Three spur gears drive the telescopic boom of a robot, in an open-fronted aluminium case on the boom's tail. Close the front, against fingers, grit and rain.

Datum is the boom's axis, on the case's front face. The case reaches 189 mm to one side of it and 67 mm to the other, and is 134 mm the other way, with 45 mm corner radii. Nothing inside comes nearer the front face than 4 mm.

Four M6 screws hold the case to the boom. They pass right through your piece and the case, 20 mm to each side of the axis and 58.5 mm above and below, and are tightened to 8 kN each. Their button heads are 10.5 mm across. Two more M6 threads lie 140 mm out on the long side, also at 58.5 mm. We need 30 a year.

Nothing inside reaches the front face, so the cover can be a flat plate, laser cut to the case's own outline: 256 by 134 mm with 45 mm corners. That leaves no lip to snag when the boom swings.

It has to do more than keep fingers out, because the four screws that hold the case clamp through it. Each head bears on a ring between 10.5 and 6.6 mm, about 52 mm², so 8 kN presses it with 153 MPa. 5052-H32 yields at about 190, so washers aren't needed; a plastic cover would creep and let the case work loose.

At 3 mm the sheet stays flat between the screws. The two outer screws hold down the long end, where the case has no bolts of its own. All six holes are 6.6 mm.

Laid dry on the case, the plate would keep out fingers and coarse grit but not rain: there is up to 120 mm between screws, and water creeps through such a joint. So I bed it in silicone flange sealant, a 2 mm bead on the case's rim, unbroken and inside the screw holes. Tighten the screws while it is wet, so that it squeezes out to a film and they still clamp metal on metal; a rubber gasket would give under the 8 kN and let the case work loose. Whoever takes the cover off must clean both faces and lay a new bead.

CAD program (build123d, mm):

```python
"""Gear case cover."""

from collections import namedtuple
from math import acos, sin, tan
from build123d import *

CLEAR = {3: 3.4, 4: 4.5, 5: 5.5, 6: 6.6, 8: 9, 10: 11}
SIDES = {-1: "left", 1: "right"}
AFT = (1, 0, 0)
RIGHT = (0, 1, 0)
DOWN = (0, 0, -1)
UP = (0, 0, 1)
CASE = (-189, 67, -67, 67, 45)
CASE_LID_T = 3
CASE_BOLTS = [(x, s * 58.5) for x in (-20, 20) for s in SIDES]
CASE_SCREWS = [(-140, s * 58.5) for s in SIDES]


def chain(spans):
    """A face from points and three-point arcs, joined by straight lines."""
    edges = []
    for span, after in zip(spans, spans[1:] + spans[:1]):
        if len(span) == 3:
            edges.append(Edge.make_three_point_arc(*span))
        if (Vector(span[-1]) - Vector(after[0])).length > 1e-6:
            edges.append(Edge.make_line(span[-1], after[0]))
    face = Face(Wire(edges))
    return face if face.normal_at().Z > 0 else -face


def outline(corners):
    """A polygon through corners (x, y) or (x, y, radius)."""
    spans = []
    for before, corner, after in zip(corners[-1:] + corners[:-1], corners, corners[1:] + corners[:1]):
        at = Vector(corner[:2])
        if len(corner) == 2:
            spans.append([at])
            continue
        a, b = (Vector(before[:2]) - at).normalized(), (Vector(after[:2]) - at).normalized()
        half, r = acos(a.dot(b)) / 2, corner[2]
        spans.append([at + a * (r / tan(half)), at + (a + b).normalized() * (r / sin(half) - r), at + b * (r / tan(half))])
    return chain(spans)


def panel(x0, x1, y0, y1, r=0):
    return outline([(x, y, r) if r else (x, y) for x, y in ((x0, y0), (x1, y0), (x1, y1), (x0, y1))])


def aim(at, way=UP, x=None):
    """A place at a point, with its z along way."""
    return Location(Plane(at, x_dir=x or (RIGHT if abs(Vector(way).X) > 0.9 else AFT), z_dir=way))


HoleCall = namedtuple("HoleCall", "kind d at way depth blind")
HOLE_TABLE = []  # the hole table of the piece being built


def holes(kind, d, spots, depth, way, blind, section):
    mouths = [(*p, depth)[:3] for p in spots]
    HOLE_TABLE.extend(HoleCall(kind, d, p, tuple(way), depth, blind) for p in mouths)
    tool = Solid.revolve(Plane.XZ * outline([(0, 0), *section, (0, section[-1][1])]), 360, Axis.Z)
    add([aim(p, way) * tool for p in mouths], mode=Mode.SUBTRACT)


def drill(d, spots, depth, way=DOWN, blind=False):
    holes("drill", d, spots, depth, way, blind, [(d / 2, 0), (d / 2, depth)])


# Bedded on the case's rim in a 2 mm bead of silicone flange sealant, unbroken and inside the screw holes; the screws are tightened while it is wet.
with BuildPart() as cover:
    extrude(panel(*CASE), CASE_LID_T)
    drill(CLEAR[6], CASE_BOLTS + CASE_SCREWS, CASE_LID_T)

result = cover.part
```
